On top of a glazing robot's upper link sits a horn button in a box 68 mm square, and this part carries it. It bridges two upright 10 mm plates whose inner faces are 92 mm apart. The datum is a 25 mm upright pin midway between them, which ends 2 mm below their top edges and must not be able to climb out; the level edges end 72 mm ahead of it. The box's centre is 32 mm ahead of the pin and 18 mm to the right. Its two M4 × 8 screws pass through a 2.5 mm floor, one 20 mm right and 27 ahead of that centre, the other 20 left and 27 behind. A hand may strike the button with 200 N. Outdoor use, 120 a year.

One flat plate can carry the box and trap the pin. I make it 102 × 80 mm, from 8 mm behind the pin's axis to 72 ahead, so it covers most of the pin's top and stops it after 2 mm, or on the rear screw's tip after 0.5 mm once the box is on.

The width ends halfway across each 10 mm plate. That leaves a 5 mm ledge on either side for a fillet weld.

At 4 mm thick it takes the M4 threads directly, without nuts. The screws have 5.5 mm left after the box's floor and come out 1.5 mm underneath, which matters for the rear one: it stands over the pin, with 0.5 mm to spare. A 200 N blow in mid-span gives 4.6 N m on 213 mm³, or 22 MPa.

It is laser-cut S355, like the plates it is welded to, with corners rounded to 4 mm.

CAD program (build123d, mm):

```python
"""Link deck. The origin is the middle of its underside, 32 mm ahead of the pin's axis; x points right, y ahead, z up."""

from build123d import *

STATION_SCREWS = (40, 54)
FORK_X = 46
FORK_T = 10
LINK_DECK, LINK_DECK_T, HORN_X = 80, 4, 18
SIDES = (-1, 1)
HORN_SCREW_SPOTS = [(side * STATION_SCREWS[0] / 2, side * STATION_SCREWS[1] / 2) for side in SIDES]

with BuildPart() as deck:
    with BuildSketch():
        RectangleRounded(2 * FORK_X + FORK_T, LINK_DECK, 4)
    extrude(amount=LINK_DECK_T)
    with Locations(*[(HORN_X + x, y) for x, y in HORN_SCREW_SPOTS]):
        Hole(4 / 2)

result = deck.part
```
